Two worm gears that aim a robot's cameras each need a block that holds the worm and lets a fitter set the mesh to 0.03 to 0.05 mm backlash; that makes 200 a year. From the wheel's centre, the worm (18 mm across, 24 long) lies along x at y −38, in bearings 22 × 7 mm at x −31 to −24 and 28 to 35; the wheel's radius is 31.5 mm, and an encoder ring of 31.8 mm radius turns between z −25 and −15. The block stands on a face at z −25 with two 4 mm dowels, 7 mm high, at x ±29.5, y −43, and 6 mm screw holes at x ±14, y −43. A motor plate with 3.4 mm holes at y −49 and −27, z −17 and 11 closes its end at x 35. The worm pushes with 400 N along x and 150 N away from the wheel.

Mesh and bearings both depend on one straight bore, so the block is milled from 6061 and both 22 mm seats are bored in line from the x 35 end. A 4 mm lip with a 16 mm hole stops the far bearing and takes thrust that way; the motor plate closes the near end, on four M3 threads 7 mm deep.

The block is 70 × 30 × 40 mm: a 12 mm base between two 11 mm cheeks, 48 mm apart, which leaves the worm free. The base is cut back to y −33 between the cheeks, 1.2 mm clear of the encoder ring.

Slots 4.05 mm wide ride on the dowels. They give 4 mm of travel, more than the 2.5 mm by which worm and wheel overlap, so the block can be lowered beside the wheel and slid in. One slot's end is the pivot. At the other dowel an M4 set screw swings the block and sets the backlash; two M5 threads in the base then clamp it.

CAD program (build123d, mm):

```python
"""Worm carrier."""

import math
from functools import cache
from build123d import *

PITCH = {1.6: 0.35, 2: 0.4, 2.5: 0.45, 3: 0.5, 4: 0.7, 5: 0.8, 6: 1, 8: 1.25}  # ISO coarse threads
MODULE = 1
WHEEL_TEETH = 60
WORM_PD = 16
WORM_Y = -(MODULE * WHEEL_TEETH + WORM_PD) / 2
MOUNT_Z, CARRIER_HALF, CHEEK_X, CARRIER_TOP = -25, 35, 24, 15
CARRIER_SCREWS = [(-14, WORM_Y - 5), (14, WORM_Y - 5)]
CARRIER_DOWELS, DOWEL, MESH_TRAVEL, MESH_SCREW_Z = [(-29.5, WORM_Y - 5), (29.5, WORM_Y - 5)], (4, 14), 4, MOUNT_Z + 4
PLATE_SCREWS = [(WORM_Y + y, z) for y in (-11, 11) for z in (-17, 11)]
UP = (Align.CENTER, Align.CENTER, Align.MIN)
DOWN = (Align.CENTER, Align.CENTER, Align.MAX)


def at(point, normal=(0, 0, 1)):
    """A place whose z points along normal."""
    return Plane(origin=point, z_dir=normal).location


def blind_hole(d, depth):
    """A drilled hole with its 140 degree point, down from the current locations."""
    point = d / 2 * math.tan(math.radians(20))
    add(Solid.revolve(Face(Wire.make_polygon([(0, 0, 0), (d / 2, 0, 0), (d / 2, 0, -depth), (0, 0, -depth - point)])), 360, Axis.Z), mode=Mode.SUBTRACT)


def through_hole(d, depth):
    Cylinder(d / 2, depth, align=DOWN, mode=Mode.SUBTRACT)


def tapped_hole(d, depth):
    """A blind thread; its tap drill goes three pitches deeper."""
    through_hole(d, depth)
    blind_hole(round(d - PITCH[d], 1), depth + 3 * PITCH[d])


@cache
def make_worm_carrier():
    half = 15
    with BuildPart() as carrier:
        with Locations((0, WORM_Y, MOUNT_Z)):
            Box(2 * CARRIER_HALF, 2 * half, CARRIER_TOP - MOUNT_Z, align=UP)
        with Locations((0, WORM_Y, MOUNT_Z + 12)):
            Box(2 * CHEEK_X, 2 * half, CARRIER_TOP - MOUNT_Z, align=UP, mode=Mode.SUBTRACT)
        with BuildSketch(Plane.XY.offset(MOUNT_Z)):  # clears the encoder's ring
            with Locations((0, WORM_Y + 5)):
                RectangleRounded(2 * CHEEK_X, 2 * half, 5.5, align=(Align.CENTER, Align.MIN))
        extrude(amount=12, mode=Mode.SUBTRACT)
        with Locations(at((CARRIER_HALF, WORM_Y, 0), (1, 0, 0))):  # two 608 bearings, bored in line
            through_hole(22, CARRIER_HALF + CHEEK_X + 7)
            through_hole(16, 2 * CARRIER_HALF)
        with Locations(*[at((CARRIER_HALF, y, z), (1, 0, 0)) for y, z in PLATE_SCREWS]):
            tapped_hole(3, 7)
        with Locations(*[(x, y, MOUNT_Z + 12) for x, y in CARRIER_SCREWS]):
            through_hole(5, 12)
        with BuildSketch(Plane.XY.offset(MOUNT_Z)):
            for (x, y), spare in zip(CARRIER_DOWELS, (1, 0)):
                with Locations((x, y + (MESH_TRAVEL - spare) / 2)):
                    SlotCenterToCenter(MESH_TRAVEL + spare, DOWEL[0] + 0.05, rotation=90)
        extrude(amount=DOWEL[1] / 2 + 0.5, mode=Mode.SUBTRACT)
        with Locations(at((CARRIER_DOWELS[0][0], WORM_Y - half, MESH_SCREW_Z), (0, -1, 0))):
            through_hole(4, 10)
    return carrier.part


result = make_worm_carrier()
```
